An oil-filled box ends a deep-sea umbilical, and this part is its four sides, between a 400 × 220 mm base and a clear 12 mm lid of the same outline; from the box's middle, the base has M8 threads at (±187, ±97) and (±62, ±97) mm. Through the sides go an M33 × 2 umbilical gland 46 mm across, three 3.3 kV sockets 40 mm across and a fibre socket 32 mm across, all three kinds with threads up to 16 mm long, plus a bleed plug, a fill coupling and a compensator hose; these last three and the sockets are M20 × 1.5, and an M6 earth screw is needed too. The box is mounted with its base upright and its 400 mm sides level; on the base, two terminal rows 310 mm long and 35 mm high reach 63 mm above and below the middle, the oil is about 0.5 bar above the sea at 4500 m, and one is needed a year.

With oil inside, only half a bar acts on the sides, so sealing and threads set the thickness. At 26 mm there is room for the 9 mm screw holes, 2.75 mm of metal and then an O-ring groove on each face, and the gland's thread has full length. The pocket of 348 × 168 mm takes both terminal rows.

I mill it in one piece from 6061 and anodise it hard, with the earth screw's thread and a 12 mm spot round it masked: the coat insulates, and the wall of a 3 kV box must be earthed. The bare spot is painted over once the lug is tight. I don't weld it up, as a welded frame would distort at the seals. A height of 104 mm from base to lid leaves 69 mm above the terminals for bending the looms.

The three power sockets share one end, 55 mm apart. Gland and fibres take the other, so high voltage leaves on its own side. The bleed is in the roof, where gas gathers, and filling and compensation are in the floor. Four extra M8 threads along the ends hold the lid where it would otherwise span 194 mm between screws.

The part in build123d (millimetres):

```python
"""Termination wall. The origin is the middle of the side that meets the base; z runs to the lid, and y points up as the box is mounted."""

from build123d import *

def corners(x, y):
    return [(x, y), (-x, y), (-x, -y), (x, -y)]


SIDES = (1, -1)  # the ends at +x and -x
PITCH = {4: 0.7, 5: 0.8, 6: 1, 8: 1.25, 10: 1.5, 12: 1.75, 16: 2, 20: 2.5}  # ISO metric coarse
FINE = {12: 1, 20: 1.5, 33: 2}  # ISO metric fine, for ports (ISO 9974): a ring under each hexagon seals on the machined face
SENSOR_PORT, PORT, MAIN_PORT = FINE
CLEAR = {4: 4.5, 5: 5.5, 6: 6.6, 8: 9, 10: 11, 12: 13.5, 16: 17.5, 20: 22}  # ISO 273 clearance holes
BOX = (400, 220)
BOX_WALL = 26
BOX_DEPTH = 104
BASE_T = 30
BOX_GROOVE = (3, 2)
SEAL_LAND = 4.25
BOX_SCREWS = corners(187, 97) + corners(62, 97)
LID_SCREWS = corners(187, 27.5)  # short ones along the lid's ends, between the connectors
BOX_PORT_YS = (-55, 0, 55)
OIL_PORT_X, GLAND_Y = 125, 45  # bleed plug in the roof, fill and drain coupling in the floor, the compensator's hose beside that; the umbilical's gland
BOND_X = -85
DOWN = (Align.CENTER, Align.CENTER, Align.MAX)


def top(z):
    return Plane.XY.offset(z)


def under(z):
    return Plane((0, 0, z), x_dir=(1, 0, 0), z_dir=(0, 0, -1))


def facing(origin, normal):
    """A face whose first axis is x, or y if the face looks along x."""
    return Plane(origin, x_dir=(0, 1, 0) if abs(normal[0]) > 0.99 else (1, 0, 0), z_dir=normal)


def outline(points, plane=Plane.XY):
    """A closed sketch. A third number at a corner is its radius, or its chamfer if negative."""
    turning = sum(a[0] * b[1] - b[0] * a[1] for a, b in zip(points, points[1:] + points[:1]))
    with BuildSketch(plane) as sketch:
        with BuildLine():
            Polyline(*[p[:2] for p in (points if turning > 0 else points[::-1])], close=True)
        make_face()
        for u, v, *size in points:
            if size:
                corner = sketch.vertices().sort_by_distance((u, v, 0))[0]
                fillet(corner, size[0]) if size[0] > 0 else chamfer(corner, -size[0])
    return sketch.sketch


def drill(d, depth, points=((0, 0),), face=Plane.XY):
    with Locations(face), Locations(*points):
        Cylinder(d / 2, depth, align=DOWN, mode=Mode.SUBTRACT)


def tap(size, depth, points=((0, 0),), face=Plane.XY):
    """Blind threads, drilled three pitches deeper."""
    drill(size, depth, points, face)
    drill(round(size - PITCH[size] + 0.01, 1), depth + 3 * PITCH[size], points, face)


def box_outline(inset=0):
    return outline([(x, y, 14) for x, y in corners(BOX[0] / 2 - inset, BOX[1] / 2 - inset)])


CASE_PORTS = [facing((s * BOX[0] / 2, y, BOX_DEPTH / 2), (s, 0, 0)).location for s in SIDES for y in BOX_PORT_YS]
TERMINATION_PORTS = [*CASE_PORTS[:4], facing((-BOX[0] / 2, GLAND_Y, BOX_DEPTH / 2), (-1, 0, 0)).location]  # three 3000 V outlets at one end; fibres and the umbilical at the other
OIL_PORTS = [facing((x, s * BOX[1] / 2, BOX_DEPTH / 2), (0, s, 0)).location for x, s in ((OIL_PORT_X, 1), (OIL_PORT_X, -1), (0, -1))]
EARTH_FACES = [facing((BOND_X, -BOX[1] / 2, z), (0, -1, 0)) for z in (BASE_T / 2, BOX_DEPTH / 4)]  # outside a box's base and its wall
SEAL_PATH = (BOX[0] - 2 * (BOX_WALL - SEAL_LAND), BOX[1] - 2 * (BOX_WALL - SEAL_LAND), 14 + SEAL_LAND)  # length, width, corner radius
ports = [(PORT, place) for place in TERMINATION_PORTS[:-1]] + [(MAIN_PORT, TERMINATION_PORTS[-1])]

with BuildPart() as wall:
    extrude(box_outline(), BOX_DEPTH)
    extrude(box_outline(BOX_WALL), BOX_DEPTH, mode=Mode.SUBTRACT)
    drill(CLEAR[8], BOX_DEPTH, BOX_SCREWS, top(BOX_DEPTH))
    (length, width, radius), (wide, deep) = SEAL_PATH, BOX_GROOVE
    with BuildSketch(under(0), top(BOX_DEPTH)):
        RectangleRounded(length + wide, width + wide, radius + wide / 2)
        RectangleRounded(length - wide, width - wide, radius - wide / 2, mode=Mode.SUBTRACT)
    extrude(amount=-deep, mode=Mode.SUBTRACT)
    for size, place in ports + [(PORT, p) for p in OIL_PORTS]:
        drill(size, BOX_WALL, face=place)
    tap(8, 20, LID_SCREWS, top(BOX_DEPTH))
    tap(6, 14, face=EARTH_FACES[1])

result = wall.part
```
